This plate closes a greased strain wave gear in a robot's forearm and carries the outer bearing of its input shaft, which a toothed belt drives with about 80 N of pull.

From the outer face of the gear's fixed ring:
- The plate sits in the forearm's 85 H7 bore. Twelve M4 screws on a 75 mm circle pass through it and the gear.
- The flexing cup's mouth, 63 mm across, ends level with the face and mustn't be touched.
- The cam's ground hub, 25 mm across, reaches out to 5.2 mm. Grease must be sealed there.
- A bearing, 10 × 22 × 6, sits on the shaft from 7.2 to 13.2. It must locate the shaft, so its outer ring is held both ways.
- The belt pulley's hub, 15 mm across, starts at 13.2, and its flange, 36 mm across, at 15.7.
- Grease must be renewable from the belt's side.
- 1,500 a year.

Belt loads are small, so I choose 6061-T6, turned from bar. A flange of 85 mm, 5.2 mm thick, centres in the forearm and takes the twelve screws. A 60 mm boss rises inside the ring of screw heads and holds seal and bearing.

From the gear side come three steps. A recess, 66 mm wide and 1.2 mm deep, clears the flexing cup. A 32 mm bore takes a 25 × 32 × 4 lip seal, which runs on the cam's hub. A web of 19 mm bore then forms the bearing's shoulder.

The bearing is pressed in from outside, in a bore of 21.99 mm. It stands 0.1 mm proud of the boss, so a small keeper on two M4 threads clamps the ring and not the plate. That fixes the shaft lengthwise.

Two M6 ports on a 48 mm circle open into the gear room, one to fill and one to vent.

CAD program (OpenSCAD, mm):

```openscad
// Bend plate. Z counts from the forearm's middle plane toward the belt; the outer face of the gear's fixed ring is at z = 86.8.

$fn = 96;
eps = 0.01;

PITCH = 0.7;  // M4, ISO 261
CLEAR = 4.5;  // M4, ISO 273, medium
LEAD_IN = 0.5;
SLIP = 0.03;
TIGHT = 0.01;
DRILL_POINT = 140;
NIP = 0.1;  // a clamped bearing ring stands this much proud, so that the screws bear on it and not on its housing
SPLINE_SEAT = 76.8;
SPLINE_D = 85;
SPLINE_W = 10;
SPLINE_CIRCLE = 75;
PULLEY_HUB = 100;
INPUT_BEARING = 94;
INPUT_SEAL = 92.6;

start = SPLINE_SEAT + SPLINE_W;
flange_top = 92;
top = PULLEY_HUB - NIP;
flange_r = (SPLINE_D - SLIP) / 2;
hub_r = 60 / 2;

recess_r = 66 / 2;
recess_top = 88;
recess_edge = 0.4 * (recess_top - start);
seal_r = 32 / 2;
neck_r = 19 / 2;
bearing_r = (22 - TIGHT) / 2;

keeper_circle = 48;
keeper_d = 4;
keeper_depth = 8;
port_d = 6;

module ring(circle, count, first = 0) {
    for (k = [0 : count - 1])
        rotate(first + 360 * k / count)
            translate([circle / 2, 0, 0])
                children();
}

// The half section, with a lead-in on each edge that stands out.
module lathe_section() {
    polygon([
        // outside
        [flange_r - LEAD_IN, start],
        [flange_r, start + LEAD_IN],
        [flange_r, flange_top - LEAD_IN],
        [flange_r - LEAD_IN, flange_top],
        [hub_r, flange_top],
        [hub_r, top - LEAD_IN],
        [hub_r - LEAD_IN, top],
        // bore
        [bearing_r + LEAD_IN, top],
        [bearing_r, top - LEAD_IN],
        [bearing_r, INPUT_BEARING],
        [neck_r + LEAD_IN, INPUT_BEARING],
        [neck_r, INPUT_BEARING - LEAD_IN],
        [neck_r, INPUT_SEAL + LEAD_IN],
        [neck_r + LEAD_IN, INPUT_SEAL],
        [seal_r, INPUT_SEAL],
        [seal_r, recess_top + LEAD_IN],
        [seal_r + LEAD_IN, recess_top],
        [recess_r, recess_top],
        [recess_r, start + recess_edge],
        [recess_r + recess_edge, start]
    ]);
}

// A blind tapped hole, its mouth on z = 0, with the drilled hole's point.
module tap(d, depth, pitch) {
    pilot_r = (d - pitch) / 2;
    pilot_depth = depth + 2 * pitch;
    rotate_extrude()
        polygon([
            [0, 1],
            [0, -pilot_depth - pilot_r / tan(DRILL_POINT / 2)],
            [pilot_r, -pilot_depth],
            [pilot_r, -depth],
            [d / 2, -depth],
            [d / 2, 1]
        ]);
}

difference() {
    rotate_extrude($fn = 192) lathe_section();

    // screws
    ring(SPLINE_CIRCLE, 12)
        translate([0, 0, start - eps])
            cylinder(d = CLEAR, h = flange_top - start + 2 * eps);

    // grease ports
    ring(keeper_circle, 2, 90)
        translate([0, 0, recess_top - eps])
            cylinder(d = port_d, h = top - recess_top + 2 * eps);

    // bearing keeper
    ring(keeper_circle, 2)
        translate([0, 0, top])
            tap(keeper_d, keeper_depth, PITCH);
}
```
